A rotary air joint sits on a spindle, and its housing must not turn along. Two upright side plates hold it; this part holds the side plates.

Heights are from the spindle axis, lengths forward from the line of the fixing threads:

- Support: a level face at height 61, 108 wide, from −12.5 to +12.5, with two M10 threads 55 apart.
- Side plates: 15 wide, 10 thick, inner faces 101 apart, centred at +94.5. Each has a hole for an M6 screw at height 68.5 and must stay upright.
- Below lie the joint, 51 mm radius, and a flange of 54 mm radius.
- A hose elbow stands on the centre line at +122.5. Its 6 mm hose leaves rearward at height 70.4 and then climbs over the head.
- Load: normally under 2 N m about the axis. If the joint seizes, the drive's peak of 30 N m, which is about 340 N up on one plate and down on the other.
- 50 a year; low mass counts.

The part reaches forward over the joint, yet the hose runs back at its own height. That makes it a fork: 108 wide and 121 long, with a slot 53 wide and 89 deep, open to the front, in which the hose has room to rise.

It is milled from 15 mm 6061-T6 plate, light and without tooling. The thickness puts an M6 thread in the middle of the edge, with 4.5 mm on each side. Each leg is 27.5 mm wide. In a seizure, 340 N acts 75 mm ahead of the slot's end and gives 25.5 N m on 27.5 × 15² / 6 = 1,031 mm³, or 25 MPa, about a tenth of the yield strength. The leg bends by 340 × 75³ / (3 × 69,000 × 7,734) = 0.09 mm there, so the legs are stiff as well as strong.

A seat 3.5 mm deep and 15.2 wide in each side brings the side plates to 101 mm apart. Its walls keep them upright, which a single screw could not. The 11 mm holes for the M10 screws let the fork be lined up with the joint.

The model, in FreeCAD:

```python
"""Bridge. z = 0 is its underside, 61 above the spindle axis, and y = 0 its front end; y runs rearward, and the fixing holes lie at y = 108.5.

The constants ending in _Y also count rearward, but from a point 147 ahead of the front end.
"""

import math
import FreeCAD as App
import Part
from FreeCAD import Vector

EDGE = 0.5  # chamfer round the top face
BREAK = 0.3  # broken edge at holes and on small pieces
DRILL_POINT = 140
RUN_OUT = 3  # pitches of tap drill under a blind thread
G18 = 9.728  # G1/8 pipe thread, ISO 228
THREADS = {3: (0.5, 2.5), 4: (0.7, 3.3), 5: (0.8, 4.2), 6: (1, 5), 8: (1.25, 6.8), 10: (1.5, 8.5), G18: (0.907, 8.8)}  # pitch, tap drill
CLEAR = {3: 3.4, 4: 4.5, 5: 5.5, 6: 6.6, 8: 9, 10: 11}
STAY_X = 50.5
STAY_THREAD_DEPTH = 12
HEAD_PLATE_Y = 243
HEAD_PLATE_THICK = 25
HEAD_PLATE_WIDTH = 108
BRIDGE_Y, BRIDGE_THICK, BRIDGE_EDGE = 147, 15, 0.8
BRIDGE_LENGTH = HEAD_PLATE_Y + HEAD_PLATE_THICK - BRIDGE_Y
GAP_WIDTH, GAP_LENGTH, GAP_RADIUS = 53, 89, 4.5
BRIDGE_SCREW_X = 27.5
BRIDGE_SCREW_Y = HEAD_PLATE_Y + HEAD_PLATE_THICK / 2
STAY_Y = 161
STAY_WIDTH = 15
STAY_THICK = 10
STAY_PLAY = 0.2
DOWN = Vector(0, 0, -1)


def chamfered(corners):
    """The points of a closed outline; a corner given as (a, b, c) is chamfered by c."""
    points = []
    for before, corner, after in zip(corners[-1:] + corners[:-1], corners, corners[1:] + corners[:1]):
        here = Vector(corner[0], corner[1], 0)
        if len(corner) == 2:
            points.append(here)
        else:
            points += [here + (Vector(other[0], other[1], 0) - here).normalize() * corner[2] for other in (before, after)]
    return points


def point_length(d):
    return d / 2 / math.tan(math.radians(DRILL_POINT / 2))


def pilot_depth(size, depth):
    return depth + RUN_OUT * THREADS[size][0]


def drilled(d, depth):
    """A drilled hole down -z, with the drill's point."""
    hole = Part.makeCylinder(d / 2, depth, Vector(0, 0, 0), DOWN)
    point = Part.makeCone(d / 2, 0, point_length(d), Vector(0, 0, -depth), DOWN)
    return hole.fuse(point)


def tapped(size, depth):
    """A blind tapped hole down -z: lead-in, thread and the tap drill's run-out."""
    pilot = drilled(THREADS[size][1], pilot_depth(size, depth))
    thread = Part.makeCylinder(size / 2, depth, Vector(0, 0, 0), DOWN)
    lead = Part.makeCone(size / 2 + BREAK, size / 2, BREAK, Vector(0, 0, 0), DOWN)
    return thread.fuse(lead).fuse(pilot).removeSplitter()


def bridge_plan():
    x, gap_x = HEAD_PLATE_WIDTH / 2, GAP_WIDTH / 2
    points = chamfered([
        (gap_x, 0, BRIDGE_EDGE),
        (x, 0, BRIDGE_EDGE),
        (x, BRIDGE_LENGTH, BRIDGE_EDGE),
        (-x, BRIDGE_LENGTH, BRIDGE_EDGE),
        (-x, 0, BRIDGE_EDGE),
        (-gap_x, 0, BRIDGE_EDGE),
        (-gap_x, GAP_LENGTH),
        (gap_x, GAP_LENGTH),
    ])
    return Part.Face(Part.makePolygon(points + points[:1]))


bridge = bridge_plan().extrude(Vector(0, 0, BRIDGE_THICK))
gap_corners = [
    e for e in bridge.Edges
    if abs(abs(e.CenterOfMass.x) - GAP_WIDTH / 2) < 1e-4 and abs(e.CenterOfMass.y - GAP_LENGTH) < 1e-4
]
bridge = bridge.makeFillet(GAP_RADIUS, gap_corners)
top_edges = [e for e in bridge.Edges if all(abs(v.Z - BRIDGE_THICK) < 1e-4 for v in e.Vertexes)]
bridge = bridge.makeChamfer(EDGE, top_edges)

for side in (-1, 1):
    screw = Vector(side * BRIDGE_SCREW_X, BRIDGE_SCREW_Y - BRIDGE_Y, -1)
    bridge = bridge.cut(Part.makeCylinder(CLEAR[10] / 2, BRIDGE_THICK + 2, screw))

# A seat in each side takes a side plate and keeps it upright
for side in (-1, 1):
    width = STAY_WIDTH + STAY_PLAY
    seat = Part.makeBox(2 * BRIDGE_THICK, width, STAY_THICK, Vector(-BRIDGE_THICK, -width / 2, 0))
    place = App.Placement(
        Vector(side * STAY_X, STAY_Y - BRIDGE_Y, BRIDGE_THICK / 2),
        App.Rotation(Vector(0, 1, 0), side * 90),
    )
    for tool in (seat, tapped(6, STAY_THREAD_DEPTH)):
        bridge = bridge.cut(tool.transformed(place.toMatrix()))

result = bridge.removeSplitter()
Part.show(result)
```
